- Holds one landing leg of a 50 kg spraying drone under its frame.
- Datum: the point where the leg's axis meets the frame's flat underside.
- The leg is a 22 mm round tube with a 1.5 mm wall. It leans 19.4 degrees from the vertical.
- Two M5 bolts come down through the frame 28 mm each side of the datum, in the plane of the lean, and reach 9 mm below the underside.
- A firm landing puts 390 N upward on the foot, 410 mm below the frame, 87 mm out along the lean and 66 mm to one side.
- The leg must not drop out in flight, and must be replaceable with hand keys.
- Wet with pesticide, hosed daily.
- Needed: 1,200 a year.

The foot's load acts well outside the bolts, so this piece has to resist tipping as well as push. Sideways, with 14 mm from the bolt line to the edge of the seat, the bolts share 390 × (66 − 14) / 14 = 1.45 kN, which two M5 threads in aluminium carry.

I mill it from 6061-T6. The flange is 10 mm thick and tapped M5, so the bolts from above need no nuts. It reaches 7 mm past each bolt, and its ears taper.

The barrel follows the leg's lean. Its bore is 22.2 mm, starts 7 mm below the datum and runs to the mouth at 36 mm, which gives 29 mm of hold. The walls are 2.9 mm at the thinnest, and the mouth is chamfered for the tube. A cross hole for an M4 bolt, 24 mm down the leg, keeps the tube in and lets it be changed. Anodising protects it.

CAD program (CadQuery, mm):

```python
"""Leg socket."""

import math
import cadquery as cq

LEAD_IN = 0.5  # chamfer at the mouth of a seat
CLEAR = {3: 3.4, 4: 4.5, 5: 5.5, 6: 6.6}  # clearance holes, ISO 273 medium
LEG_BOLTS = [(-82, 21), (-138, 21)]
LEG_D = 22
LEG_LEAN = 19.4
SOCKET_FLANGE, SOCKET_FLOOR, SOCKET_MOUTH, SOCKET_R, SOCKET_BOLT, SOCKET_EAR_CUT = 10, 7, 36, 15, 24, 17


def sin(degrees):
    return math.sin(math.radians(degrees))


def cos(degrees):
    return math.cos(math.radians(degrees))


SOCKET_SPAN = LEG_BOLTS[0][0] - LEG_BOLTS[1][0]


def make_leg_socket():
    """z runs up the leg."""
    level = cq.Plane(
        origin=(0, 0, 0),
        xDir=(cos(LEG_LEAN), 0, -sin(LEG_LEAN)),
        normal=(sin(LEG_LEAN), 0, cos(LEG_LEAN)),
    )
    ear = SOCKET_SPAN / 2

    def on_top(x, z):
        return (
            round(x * cos(LEG_LEAN) + z * sin(LEG_LEAN), 3),
            round(z * cos(LEG_LEAN) - x * sin(LEG_LEAN), 3),
        )

    def neck(x):
        return (x, -(SOCKET_FLANGE + x * sin(LEG_LEAN)) / cos(LEG_LEAN))

    def neck_edge(x):
        return cq.selectors.NearestToPointSelector((x, 0, neck(x)[1]))

    socket = (
        cq.Workplane("XZ")
        .polyline([
            on_top(-ear - 7, 0),
            on_top(ear + 7, 0),
            on_top(ear + 7, -SOCKET_FLANGE),
            neck(SOCKET_R),
            (SOCKET_R, -SOCKET_MOUTH),
            (-SOCKET_R, -SOCKET_MOUTH),
            neck(-SOCKET_R),
            on_top(-ear - 7, -SOCKET_FLANGE),
        ])
        .close()
        .extrude(SOCKET_R - 1, both=True)
        .edges(neck_edge(SOCKET_R) + neck_edge(-SOCKET_R))
        .fillet(5.5)
    )

    for x in (-1, 1):  # the ears taper
        for y in (-1, 1):
            socket = socket.cut(
                cq.Workplane(level)
                .polyline([(x * (ear - 7), y * SOCKET_R), (x * (ear + 8), y * 6), (x * (ear + 8), y * SOCKET_R)])
                .close()
                .extrude(-SOCKET_EAR_CUT)
            )

    bore = (
        cq.Workplane("XY", origin=(0, 0, -SOCKET_MOUTH))
        .circle(LEG_D / 2 + 0.1)
        .extrude(SOCKET_MOUTH - SOCKET_FLOOR)
    )
    socket = socket.cut(bore).faces("<Z").edges("%CIRCLE").chamfer(LEAD_IN)

    bolt = (
        cq.Workplane("XZ", origin=(0, 0, -SOCKET_BOLT))
        .circle(CLEAR[4] / 2)
        .extrude(SOCKET_R, both=True)
    )
    ear_holes = (
        cq.Workplane(level)
        .pushPoints([(-ear, 0), (ear, 0)])
        .circle(2.5)
        .extrude(-(SOCKET_FLANGE + 4))
    )
    return socket.cut(bolt).cut(ear_holes)


result = make_leg_socket()
```
